This cross member closes the rear of a survey rover's frame and carries the rear edge of a 370 mm wide battery shelf, which lies on its top face. Measured from its middle, two lengthwise rails of 20 mm square section butt against its front face at 110 mm either side, each with an M5 thread in its end. Two posts of the same section stand under it at 140 mm either side, with M5 threads in their tops. The tyres' inner faces come no nearer than 249 mm. People lift the rover by this member, which puts 320 N on it. It works outdoors, and 20 are needed a year.

The neighbours are 20 mm square, so the same 20 x 20 slotted profile in 6063-T6 meets them flush and needs only sawing and drilling. I cut it to 370 mm, the width of the shelf, which leaves 64 mm to each tyre.

Two 5.5 mm holes run fore and aft at 110 mm from the middle, for screws into the lengthwise rails. Two more run vertically at 140 mm, for screws through shelf and rail into the posts. The two directions are 30 mm apart along the bar, so the screws don't meet. Lifting puts 160 N across each lengthwise M5 screw, about 11 MPa on its 14.2 mm² section. The ends need no threads, as nothing is fixed there. All holes are drilled in one jig, because they set the frame's width at the tail.

CAD program (CadQuery, mm):

```python
"""Tail rail, drawn along z from its left end, so that its middle lies at z = 185; x points aft and y down."""

import cadquery as cq

SIDES = (-1, 1)
CLEAR = {3: 3.4, 4: 4.5, 5: 5.5, 6: 6.6, 8: 9.0}
BAR, SLOT, LIP, SLOT_WIDE, SLOT_DEEP, CORE_BORE = 20, 5.2, 1.8, 11, 6.3, 4.2
DECK_RAIL_Y = 110
TAIL_Y = 185
TAIL_POST_Y = 140


def profile_corners():
    half, shelf = BAR / 2, BAR / 2 - LIP
    knee, floor = shelf - 1.6, half - SLOT_DEEP
    slot = [(half, SLOT / 2), (shelf, SLOT / 2), (shelf, SLOT_WIDE / 2), (knee, SLOT_WIDE / 2), (floor, SLOT_WIDE / 2 - (knee - floor))]
    side = [(half, 1 - half)] + [(u, -v) for u, v in slot] + slot[::-1] + [(half, half - 1)]
    return [(u * c - v * s, u * s + v * c) for c, s in ((1, 0), (0, 1), (-1, 0), (0, -1)) for u, v in side]


def cross_holes(heights, plane, origin):
    return (
        cq.Workplane(plane, origin=origin)
        .pushPoints([(0, z) for z in heights])
        .circle(CLEAR[5] / 2)
        .extrude(BAR)
    )


length = 2 * TAIL_Y
bar = (
    cq.Workplane("XY")
    .polyline(profile_corners())
    .close()
    .circle(CORE_BORE / 2)
    .extrude(length)
    .cut(cross_holes([TAIL_Y + s * DECK_RAIL_Y for s in SIDES], "YZ", (-BAR / 2, 0, 0)))
    .cut(cross_holes([TAIL_Y + s * TAIL_POST_Y for s in SIDES], "XZ", (0, BAR / 2, 0)))
)

result = bar
```
